- Carries one end of two hydraulic cylinders that lie one above the other along the side of a robot's boom.
- Boom: a machined upright face, 168 mm from the boom's middle plane, with threads for M10.
- Cylinders: their axes must lie 245 mm from that plane, 38.2 mm above and below the boom line. Each end has a lug 40 mm wide and 72 mm high, whose foot lies 32 mm inboard of the axis. Two M10 screws, 54 mm apart, pass through each lug.
- Load: a cylinder pulls along the boom with up to 9 kN, shared by the lugs at its two ends.
- Inside a cover; some oil and dust.
- 80 a year.

Between the boom's face and the lugs lies a gap of 245 − 32 − 168 = 45 mm. One solid block fills it for both cylinders, so both lie equally far out.

It is S235 flat bar of 50 x 40 mm, sawn to 150 mm and milled on both mounting faces to 45 mm thick, within 0.1 mm. As rolled, the bar can be 1 mm off, which would set the cylinders out of line and strain them when both their ends are bolted down. The width matches the lugs, and the length covers both of them, which together measure 148 mm.

Four 11 mm holes, 11.2 and 65.2 mm above and below the middle, let the lugs' own screws run through into the boom. The block is only squeezed, and friction takes the pull: two screws at 25 kN each hold 2 × 25 × 0.15 = 7.5 kN against 4.5 kN. Sawing, milling and drilling are all it needs. Zinc plating keeps off rust.

The model, in CadQuery:

```python
"""Cylinder seat. Sets two pull cylinders in line with the chain that joins their rods round a sprocket; its z runs outward from the boom's machined face, its y is up from the boom line."""

import math
import cadquery as cq

PAD_X = 168
CHAIN_PITCH = 15.875
SPROCKET_TEETH = 15
CHAIN_X = 245
CHAIN_R = CHAIN_PITCH / 2 / math.sin(math.pi / SPROCKET_TEETH)
LUG_IN = 32
LUG_W = 40
LUG_SCREW_Z = 27
SEAT_SCREW_ZS = [round(a * CHAIN_R + b * LUG_SCREW_Z, 2) for a in (-1, 1) for b in (-1, 1)]
CLEAR = {3: 3.4, 4: 4.5, 5: 5.5, 6: 6.6, 8: 9, 10: 11, 12: 13.5, 16: 17.5, 20: 22}

SEAT_T = CHAIN_X - LUG_IN - PAD_X

result = (
    cq.Workplane("XY")
    .box(LUG_W, 150, SEAT_T, centered=(True, True, False))
    .faces(">Z")
    .workplane(origin=(0, 0, SEAT_T))
    .pushPoints([(0, z) for z in SEAT_SCREW_ZS])
    .hole(CLEAR[10])
)
```
